- This piece holds two folding tools open or shut in a pocket pipe tool, spaces the two side plates, and carries a tamper.
- Datum: front grip pin, 1.8 mm across; x runs to an equal rear pin at (46.4, 0). Both must pass.
- Tool pivots: (-4.6, 5.8) and (-5.4, -6.4). Each tang bears 2.7 mm from its pivot towards the x axis and 1.4 mm tailward. To stay open, the tool at (-4.6, 5.8) needs at least 107 N there and the other 76 N. Each tang lifts 0.46 mm as it turns.
- Each open tool's stop shoulder faces tailward, 2.4 mm noseward of its pivot, and pushes with about 590 N along x.
- Shut, one tool rests near (19.6, 4.3), with teeth along a line from (23.4, 2.2) to (53.3, 1.1). The other rests near (27, -5.8).
- Rivets, 2.2 mm as set: (26.3, -2.0), (36.4, -1.9), (70.7, 1.2).
- Tamper: a 3.00 mm socket, 5.3 mm deep, starting at (75.2, 1.6), its axis turned +5.8 degrees.
- Tangs are 1.65 mm thick and must turn freely.
- 20,000 a year.

One fork does all of this: two arms for the tools, and a solid stem for rivets, rests and tamper.

- Stainless 420 at 46 HRC, blanked from 1.8 mm strip.
- The arms are blanked 0.5 and 0.52 mm outward, so fitting preloads them. They taper from about 3 mm deep, 7 mm from the root, to about 2 mm near the ends, which evens the stress.
- With its tool open, the arm for the (-4.6, 5.8) pivot is bent 0.42 mm where it bears. At about 250 N/mm it presses with 105 N. That alone is 2 N under the 107 N needed, but friction of 0.1 on the tang adds 0.1 x 2.7 / 1.4 = 19%, so the tool stays open.
- Each arm's end is the stop: 590 / (1.65 x 1.8) = 199 N/mm² in direct compression where the arm is slimmest.
- The slot between the arms clears the front pin and ends in a near-ellipse, to spread the stress there.
- The fork is ground to 1.65 mm and the stem to 1.68 mm, so the plates clamp the stem and leave the tangs free.
- The rear pin passes an open notch. A closed hole would need metal above the pin, where the teeth lie.
- The stub's edges are ground round to 3.03 mm for a press fit, with a narrower relief behind for the wheel to run out.

The part in FreeCAD (millimetres):

```python
"""Spring."""

import FreeCAD as App
import Part
from FreeCAD import Vector
from math import atan2, degrees, sin, tan


def flipped(corners):
    """Corners (x, y, radius) mirrored in the x axis, still anticlockwise."""
    return [(x, -y, r) for x, y, r in reversed(corners)]


def moved(corners, place):
    """Corners carried into another frame."""
    return [(*tuple(place.multVec(Vector(x, y, 0)))[:2], r) for x, y, r in corners]


TOOL_T = 1.65  # tools and spring arms, as ground
GAP = TOOL_T + 0.03  # between the liners, set by the pivots' shoulders and the spring's stem
TAIL = 93
TAIL_W = 6
CORNER_R = 0.4
BELLY = [(19, -5.6, 70), (40, -6, 140), (69, -2.4, 150), (90.5, -3.4, 8)]
BACK = [(90.5, 3.4, 8), (78.5, 1.7, 45), (63, 4.8, 60), (39, 13, 100), (18.7, 16.9, 18), (8.2, 13.5, 8)]
RIVET_HOLE = 2.2  # also for the pivots' ends
EYE = (18, 6)
REAR_PIN = (64.2, 1.3)
REAMER_PIVOT = (14, 12.2)
PICK_PIVOT = (12, 0.2)
PIVOTS = [REAMER_PIVOT, PICK_PIVOT]
RIVETS = [(44, 1.3), (54, 0.4), (88.5, 0)]  # two fix the fork, one the tail
SOCKET_D = 3  # reamed
STUB_D = SOCKET_D + 0.03  # the edges of the spring's stub are ground round, for a press fit
STUB_W = 3.2  # as blanked
STUB_L = 4.4
STUB_R = 0.5
RELIEF_W, RELIEF_L = 2.4, 0.8  # where the wheel runs out
SPRING_ANGLE = degrees(atan2(REAR_PIN[1] - EYE[1], REAR_PIN[0] - EYE[0]))  # the spring lies along the two brass pins
FLAT = 2.7  # pivot to either flat
SHOULDER = 2.4  # pivot to the open stop
STOP_R = 0.4
IN_SPRING = (App.Placement(Vector(0, 0, 0), App.Rotation(Vector(0, 0, 1), -SPRING_ANGLE))
             * App.Placement(Vector(-EYE[0], -EYE[1], 0), App.Rotation()))
REAMER_SEAT, PICK_SEAT, PIN_SEAT, *RIVET_SEATS = [c[:2] for c in moved([(*p, 0) for p in (*PIVOTS, REAR_PIN, *RIVETS)], IN_SPRING)]
ROOT = 17  # where the arms begin
STEM = ROOT + 5  # from here to the tail it is ground thicker than the tools, so that the rivets leave them free in their slots
SLOT_END = [(ROOT - 0.8, 0.7, 3), (ROOT + 1.1, -1, 0.9), (ROOT - 0.9, -2.1, 4)]  # nearly an ellipse, to spread the stress
REAMER_PRELOAD, PICK_PRELOAD = 0.5, 0.52  # each arm is blanked this much further out than it sits
TIP_DEPTH = 2
TIP_LEAN = 0.08  # the end of an arm stands square to its stop once it is bent
REAMER_TIP, REAMER_FACE = REAMER_SEAT[0] - SHOULDER, REAMER_SEAT[1] - FLAT
PICK_TIP, PICK_FACE = PICK_SEAT[0] - SHOULDER, PICK_SEAT[1] + FLAT
REAMER_ARM = [(16.7, 4.6, 4), (9.5, 3.2, 12), (1.5, 3.2, 8), (-2, REAMER_FACE, 6), (REAMER_TIP + TIP_LEAN, REAMER_FACE, STOP_R),
              (REAMER_TIP, REAMER_FACE - TIP_DEPTH, STOP_R), (1, 1.4, 10), (9.5, 0.3, 15)]  # both arms taper, for an even stress
PICK_ARM = [(10, -2.5, 20), (-1, PICK_FACE + TIP_DEPTH, 20), (PICK_TIP, PICK_FACE + TIP_DEPTH, STOP_R),
            (PICK_TIP + TIP_LEAN, PICK_FACE, STOP_R), (0, PICK_FACE, 15), (10.5, -5.5, 30)]
PICK_REST = [(18, -5.8, 20), (27, -5.75, 20), (32, -5.3, 20)]  # the shut pick lands on this hump
STUB = [(TAIL + STUB_L, STUB_W / 2, STUB_R), (TAIL + 2 * RELIEF_L, STUB_W / 2, STUB_R), (TAIL + RELIEF_L, RELIEF_W / 2, STUB_R),
        (TAIL, RELIEF_W / 2, CORNER_R), (TAIL, TAIL_W / 2, CORNER_R)]
NECK = moved([(76, -2.75, 100), BELLY[-1], *flipped(STUB), *STUB, BACK[0], (80, 1.9, 30), (75, 2.5, CORNER_R)], IN_SPRING)
NOTCH_W = 2.2  # the rear pin passes in an open notch, so that the reamer can lie deep
NOTCH = [(PIN_SEAT[0] + side * NOTCH_W / 2, y, r) for side, y, r in [(1, 0.8, CORNER_R), (1, -1, 1), (-1, -1, 1), (-1, 0.8, CORNER_R)]]
TEETH_ROOM = [(55.3, 0.5, 1), *NOTCH, (22.6, 1.6, 2)]
REAMER_REST = (19.6, 4.3, 2)  # the shut reamer lands here, with its teeth clear of the stem


def spread(arm, seat, preload):
    """An arm as it is blanked: bowed out from the root, so that it lies flat on its tang when fitted."""
    return [(x, y + preload * ((ROOT - x) / (ROOT - seat[0])) ** 2, r) for x, y, r in arm]


SPRING = [*spread(REAMER_ARM, REAMER_SEAT, REAMER_PRELOAD), *SLOT_END,
          *spread(PICK_ARM, PICK_SEAT, -PICK_PRELOAD), *PICK_REST, *NECK, *TEETH_ROOM, REAMER_REST]


def outline(corners):
    """Closed polygon with each corner rounded to its own radius."""
    points = [Vector(x, y, 0) for x, y, _ in corners]
    arcs = []
    for i, (_, _, r) in enumerate(corners):
        corner = points[i]
        back = (points[i - 1] - corner).normalize()
        ahead = (points[(i + 1) % len(points)] - corner).normalize()
        half = back.getAngle(ahead) / 2
        reach = r / tan(half)
        middle = corner + (back + ahead).normalize() * (r / sin(half) - r)
        arcs.append((corner + back * reach, middle, corner + ahead * reach))
    edges = []
    last = arcs[-1][2]
    for start, middle, end in arcs:
        edges.append(Part.LineSegment(last, start).toShape())
        edges.append(Part.Arc(start, middle, end).toShape())
        last = end
    return Part.Face(Part.Wire(edges))


blank = outline(SPRING).extrude(Vector(0, 0, GAP)).translated(Vector(0, 0, -GAP / 2))
arm_grind = Part.makeBox(TAIL, TAIL, TAIL, Vector(STEM - TAIL, -TAIL / 2, TOOL_T / 2))
rivet_holes = [Part.makeCylinder(RIVET_HOLE / 2, 2 * GAP, Vector(x, y, -GAP)) for x, y in RIVET_SEATS]
stub_start = Vector(TAIL + RELIEF_L, 0, 0)
stub_grind = Part.makeCylinder(STUB_W, STUB_L, stub_start, Vector(1, 0, 0)).cut(
    Part.makeCylinder(STUB_D / 2, STUB_L, stub_start, Vector(1, 0, 0))
)
stub_grind.Placement = IN_SPRING

spring = blank.cut([
    arm_grind,
    arm_grind.mirror(Vector(0, 0, 0), Vector(0, 0, 1)),
    *rivet_holes,
    stub_grind,
])

result = spring
Part.show(result)
```
